- Takes the drive from a user's gear and turns a shaft with it.
- Datum: the shaft's end, on its axis.
- User's gear: module 1, 20°, 10 mm wide, meshing over the first 10 mm from the datum.
- Shaft: 11.98 mm; a 4 × 4 × 16 key centred 10 mm in, standing 1.5 mm out of a 12 mm shaft; and a flat 5.5 mm from the axis, centred 15 mm in, 90° from the key.
- Torque: 2 N m, both ways.
- Room: a bracket begins 24 mm in, and a moving plate passes 17 mm from the axis.
- It must come off for service. Dry room, perhaps without grease.
- Six needed yearly.

Twenty-four teeth give a tip diameter of 26 mm, which clears the moving plate by 4 mm. The pitch radius is 12 mm, so 2 N m makes 167 N at the teeth. The tooth stress is 167 / (10 × 1 × 0.337) = 50 MPa, modest for 303, which also stays free of rust without grease.

Behind the 10 mm of teeth is a hub 20 mm in diameter and 10 mm long. It makes room for the rest of the key and for an M4 set screw on the shaft's flat. The key drives; the screw only keeps the pinion on, and loosening it frees the pinion.

The hub is smaller than the tooth roots, 21.5 mm across, so the hob can run out over it. Over the keyway about 2 mm of hub remain. The piece is turned, broached, hobbed on its bore, and drilled and tapped in a jig.

The part in CadQuery (millimetres):

```python
"""Input pinion."""

from math import acos, cos, hypot, pi, radians, sin, tan
import cadquery as cq

BREAK = 0.5
PRESSURE = 20
THINNING = 0.05  # of every tooth, in modules: 0.05 mm here
SHAFT_D = 12
KEY_W = 4
KEY_WAY = 1.8
INPUT_MODULE, INPUT_TEETH, INPUT_W, INPUT_HUB_D, INPUT_HUB_L = 1, 24, 10, 20, 10


def polar(radius, angle):
    return radius * cos(angle), radius * sin(angle)


def gap_flank(module, teeth):
    """Points up one flank of an involute gear's gap on +X: the root, then the involute to past the tip."""
    pitch_r, pressure = module * teeth / 2, radians(PRESSURE)
    base_r, root_r, past_r = pitch_r * cos(pressure), pitch_r - 1.25 * module, pitch_r + 1.1 * module
    start_r = max(base_r, root_r + 0.2 * module)

    def half_gap(r):
        roll = acos(base_r / r)
        return (pi / 2 + THINNING) / teeth - (tan(pressure) - pressure) + tan(roll) - roll

    radii = [start_r + (past_r - start_r) * (k / 6) ** 1.5 for k in range(7)]
    return [polar(root_r, half_gap(start_r)), *(polar(r, half_gap(r)) for r in radii)]


def tooth_gap(module, teeth):
    root, *involute = gap_flank(module, teeth)
    mirrored = [(x, -y) for x, y in reversed(involute)]
    return (
        cq.Workplane("XY")
        .moveTo(*root)
        .lineTo(*involute[0])
        .spline(involute[1:], includeCurrent=True)
        .threePointArc((hypot(*involute[-1]), 0), mirrored[0])
        .spline(mirrored[1:], includeCurrent=True)
        .lineTo(root[0], -root[1])
        .threePointArc((hypot(*root), 0), root)
        .close()
    )


def tip_diameter(module, teeth):
    return module * (teeth + 2)


def spur_gear(module, teeth, width, bore, edge, hub_d, hub_l):
    """Teeth from z = 0 to width, and the hub above them; the keyway is on +X, and a gap on -X."""
    length = width + hub_l
    gap = tooth_gap(module, teeth).extrude(width).val()
    gaps = cq.Workplane("XY").polarArray(0, 180, 360, teeth).eachpoint(lambda loc: gap.moved(loc))
    hub = cq.Workplane("XY").circle(hub_d / 2).extrude(length).faces(">Z").edges().chamfer(BREAK)
    keyway = cq.Workplane("XY").box(SHAFT_D / 2 + KEY_WAY, KEY_W, length, centered=(False, True, False))
    return (
        cq.Workplane("XY")
        .circle(tip_diameter(module, teeth) / 2)
        .extrude(width)
        .edges("%CIRCLE")
        .chamfer(edge)
        .union(hub)
        .cut(cq.Workplane("XY").circle(bore / 2).extrude(length))
        .edges("%CIRCLE")
        .edges(cq.selectors.RadiusNthSelector(0))
        .chamfer(BREAK)
        .cut(gaps)
        .cut(keyway)
    )


pinion = spur_gear(INPUT_MODULE, INPUT_TEETH, INPUT_W, SHAFT_D, BREAK, INPUT_HUB_D, INPUT_HUB_L)

# the key drives, and a set screw keeps it on
set_screw = cq.Workplane("XZ", origin=(0, 0, INPUT_W + INPUT_HUB_L / 2)).circle(4 / 2).extrude(-INPUT_HUB_D)

result = pinion.cut(set_screw)
```
